Design the floor of a small robot's rear bay, which also carries the switches. Datum: middle of the frame's underside, y to the rear, z up.

- The bay is 120 mm wide, from y 25 to 110. Rails at y 15 and 120, 20 mm wide, take M5 screws from below.
- Brackets stand in the bay's four corners, from z 3 upwards. Under each rear corner of the frame lies an L-shaped plate, from z 0 to -5; it reaches in to x ±26 behind y 106, and to x ±56 behind y 76.
- Two rocker switches face upwards behind y 130: panel hole 19.2 x 12.9, panel 2 thick. A hand may strike one with 60 N.
- A battery holder hangs from small screws at (±42, 85), against z 0, and at (±29.5, 135.5), against z 7.
- The pack, 52 wide, lies behind a bar 4 mm high, which it must not climb, from y 79.5 to 175.5, its top at z -6.6. A 3 mm foam pad on it, at y 132 to 150, must be squeezed to 2.
- A card socket, 20 x 26 x 4.5, opens sideways at (50, 44) and takes the push of a finger.
- Switch leads pass beside the pack. Each rear leg's leads are tied to the floor's underside at (±50, 68).

Volume: 20 a year.

Floor, switch panel and pack stop are one sintered PA12 piece, since separate brackets would each need screws in a crowded place.

The floor is 2.8 mm thick, but 1.3 mm over the recess and the two pockets in its underside, and fits the bay with 0.3 mm play. Three tabs, 5 mm thick, reach under the rails and take four countersunk M5 screws.

The rear tab rises to a shelf of 104 x 26 mm, 2 mm thick as the switches want, with its underside at z 7 for the holder. The switches sit 39 mm out, one on each side of the pack. A bare panel would bend under a blow, so it has a skirt 2 mm thick and 8.5 mm deep, and four ribs. At the outer rib, 60 N x 23 mm = 1.4 N m gives about 20 MPa, under half of the nylon's strength.

All four end at z -4.6, where the inner two squeeze the foam to 2 mm. Two more under the floor limit the pack's lift to 1.6 mm.

A rim 1.5 mm high round the card socket takes the push, and loops guide the switch leads.

The model, in CadQuery:

```python
"""Rear floor."""

import cadquery as cq

M2_HOLE = 2.3
M5_HOLE, M5_SINK = 5.5, 11.2
TAPPING_HOLE = 2.5
TAPPING_SEAT = 4.8
TAPPING_SEAT_DEPTH = 1.2
GRID = 8  # Bioloid hole grid
BRIDGE_W, BRIDGE_T, TIE_WAY, SADDLE_L, SADDLE_H = 4, 2, (3.2, 1.6), 7, 3.5
PROFILE = 20
CHASSIS_W = 160
CHASSIS_L = 260
MIDDLE_RAIL_Y = 15
BAY_X, BAY_Y = CHASSIS_W / 2 - PROFILE, CHASSIS_L / 2 - PROFILE
END_RAIL_Y = BAY_Y + PROFILE / 2
PLATE_T = 5
TRAY_R = 3
CARD_SOCKET, CARD_MOUTH, CARD_RIM = (20, 26, 4.5), (50, 44), 1.5  # the far end of the card's extension lead, under the rear floor
DECK_T, DECK_PLAY, DECK_TAB_X, DECK_TAB_W, DECK_LAP, DECK_SCREW_X = 2.8, 0.3, 53.2, 12.6, 6, 9
DECK_HOLES = [(0, 107), *[(s * x, y) for s in (-1, 1) for x, y in ((22, 107), (27, 99), (40, 94), (40, 107))]]
DECK_PORTS, DECK_PORT_D = [(s * 21.5, 100) for s in (-1, 1)], 4.5
DECK_RECESS, DECK_RECESS_Y, DECK_RECESS_DEPTH = (112, 40), 52.5, 1.5
DECK_POCKET, DECK_POCKET_AT = (17, 21), (19.5, 85)  # over the pack, as deep as the recess
DECK_RIB_X, DECK_RIB_T, DECK_RAMP, TAIL_W, DECK_TIE = 8, 2, 10, 32, (50, 68)
LOOP_X, LOOP_Y, LOOP_T, LOOP_SLOT = 33.5, (76, 92), 1.2, (8, 3.2)
SHELF, SHELF_TOP, SHELF_T, SHELF_RIM, SHELF_SKIRT, SHELF_RIB_T = (104, 26), 9, 2, 1.5, 8.5, 3  # behind the rear rail
SWITCH_X, SWITCH_Y = 39, 146  # one on each side of the pack
SWITCH_HOLE = (19.2, 12.9)
BOX_FRONT = 73
BOX_H = 24.6
BOX_WALL = 2
BATTERY = (52, 96, 16)
BATTERY_PLAY = 0.5
PACK_FLOOR = BOX_WALL - BOX_H
PACK_TOP = PACK_FLOOR + BATTERY[2]
GUIDE_X = BATTERY[0] / 2 + BATTERY_PLAY
BOX_SCREWS = [(s * 42, 85) for s in (-1, 1)]
POST_SCREWS = [(s * (GUIDE_X + 3), 135.5) for s in (-1, 1)]
BATTERY_PAD = (24, 18)
BATTERY_PAD_T = 3
BATTERY_PAD_Y = 141
PAD_ROOM = 2


def level(z):
    return cq.Workplane("XY", origin=(0, 0, z))


def circles(z, points, d, height):
    return level(z).pushPoints(points).circle(d / 2).extrude(height)


def rectangles(z, points, size, height, radius=0):
    blocks = level(z).pushPoints(points).rect(*size).extrude(height)
    return blocks.edges("|Z").fillet(radius) if radius else blocks


def upright(x, corners, thickness):
    """A rib centred on x; its corners are in y and z."""
    return cq.Workplane("YZ", origin=(x, 0, 0)).polyline(corners).close().extrude(thickness / 2, both=True)


def deck_screws():
    return [(s * DECK_TAB_X, MIDDLE_RAIL_Y) for s in (-1, 1)] + [(s * DECK_SCREW_X, END_RAIL_Y) for s in (-1, 1)]


bay_front, tail = MIDDLE_RAIL_Y + PROFILE / 2, CHASSIS_L / 2 + DECK_PLAY
tab_front, shelf, rib = MIDDLE_RAIL_Y - GRID, [(0, tail + SHELF[1] / 2)], PACK_TOP + PAD_ROOM
socket = [(CARD_MOUTH[0] - CARD_SOCKET[1] / 2, CARD_MOUTH[1])]

floor = (
    rectangles(0, [(0, (bay_front + BAY_Y) / 2)], (2 * (BAY_X - DECK_PLAY), BAY_Y - bay_front - 2 * DECK_PLAY), DECK_T, TRAY_R)
    .cut(rectangles(0, [(0, DECK_RECESS_Y)], DECK_RECESS, DECK_RECESS_DEPTH, TRAY_R))
    .cut(rectangles(0, [(s * DECK_POCKET_AT[0], DECK_POCKET_AT[1]) for s in (-1, 1)], DECK_POCKET, DECK_RECESS_DEPTH, TRAY_R))
    # a rim round the card's socket takes the push on the card
    .union(rectangles(0, socket, (CARD_SOCKET[1] + 2 * CARD_RIM, CARD_SOCKET[0] + 2 * CARD_RIM), DECK_RECESS_DEPTH, 1))
    .cut(rectangles(0, socket, (CARD_SOCKET[1] + 2 * DECK_PLAY, CARD_SOCKET[0] + 2 * DECK_PLAY), DECK_RECESS_DEPTH))
)

# tabs under the middle and rear rails
tabs = [(s * DECK_TAB_X, (tab_front + bay_front + DECK_LAP) / 2) for s in (-1, 1)]
tail_front = BAY_Y - DECK_LAP
floor = floor.union(rectangles(0, tabs, (DECK_TAB_W, bay_front + DECK_LAP - tab_front), -PLATE_T, TRAY_R)).union(
    cq.Workplane("XY", origin=(0, tail_front, -PLATE_T))
    .box(TAIL_W, tail + SHELF_RIM - tail_front, PLATE_T, centered=(True, False, False))
)

# the rear tab rises to a shelf, where both switches face upwards, away from the legs
floor = (
    floor.union(rectangles(SHELF_TOP, shelf, SHELF, -SHELF_SKIRT, TRAY_R))
    .cut(rectangles(SHELF_TOP - SHELF_T, shelf, [size - 2 * SHELF_T for size in SHELF], -SHELF_SKIRT, TRAY_R - SHELF_T))
    .union(rectangles(0, [(0, tail + SHELF_RIM / 2)], (TAIL_W, SHELF_RIM), SHELF_TOP))
    .cut(rectangles(SHELF_TOP, [(s * SWITCH_X, SWITCH_Y) for s in (-1, 1)], SWITCH_HOLE, -SHELF_T))
    .cut(circles(SHELF_TOP, POST_SCREWS, TAPPING_HOLE, -SHELF_T))
)

# the shelf's rib has a lead-in, and presses on the battery's pad; the floor's rib keeps the pack behind its bar
near, far, ramp = tail + SHELF_RIM, tail + SHELF[1] - SHELF_RIM, BATTERY_PAD_Y + BATTERY_PAD[1] / 2
web = [(near, rib), (ramp, rib), (far, rib + BATTERY_PAD_T), (far, SHELF_TOP), (near, SHELF_TOP)]
bar = [(BOX_FRONT, 0), (BOX_FRONT + DECK_RAMP, -PLATE_T), (BAY_Y, -PLATE_T), (BAY_Y, 0)]
for s in (-1, 1):
    floor = floor.union(upright(s * DECK_RIB_X, web, DECK_RIB_T))
    # a second rib, at the tab's edge, takes a blow on the switch
    floor = floor.union(upright(s * (TAIL_W - SHELF_RIB_T) / 2, web, SHELF_RIB_T))
    floor = floor.union(upright(s * DECK_RIB_X, bar, DECK_RIB_T))

# two loops keep the switch's leads beside the pack, and a rear leg's leads are tied to the saddle
loops = [(s * LOOP_X, y) for s in (-1, 1) for y in LOOP_Y]
saddles = [(s * DECK_TIE[0], DECK_TIE[1]) for s in (-1, 1)]
floor = (
    floor.union(rectangles(0, loops, (LOOP_SLOT[0] + 2 * LOOP_T, 2 * LOOP_T), -LOOP_SLOT[1] - LOOP_T))
    .cut(rectangles(0, loops, (LOOP_SLOT[0], 2 * LOOP_T), -LOOP_SLOT[1]))
    .union(
        rectangles(DECK_RECESS_DEPTH, saddles, (BRIDGE_W, SADDLE_L), -SADDLE_H)
        .cut(rectangles(DECK_RECESS_DEPTH, saddles, (BRIDGE_W, TIE_WAY[0]), BRIDGE_T - SADDLE_H))
    )
)

# the rail screws are sunk from below
underside = cq.Workplane(cq.Plane(origin=(0, 0, -PLATE_T), xDir=(-1, 0, 0), normal=(0, 0, -1)))
floor = (
    floor.copyWorkplane(underside)
    .pushPoints([(-x, y) for x, y in deck_screws()])
    .cskHole(M5_HOLE, M5_SINK, 90, depth=PLATE_T)
)
floor = floor.cut(circles(0, DECK_HOLES, M2_HOLE, DECK_T)).cut(circles(0, DECK_PORTS, DECK_PORT_D, DECK_T))
floor = (
    floor.copyWorkplane(level(DECK_T))
    .pushPoints(BOX_SCREWS)
    .cboreHole(TAPPING_HOLE, TAPPING_SEAT, TAPPING_SEAT_DEPTH, depth=DECK_T)
)

result = floor
```
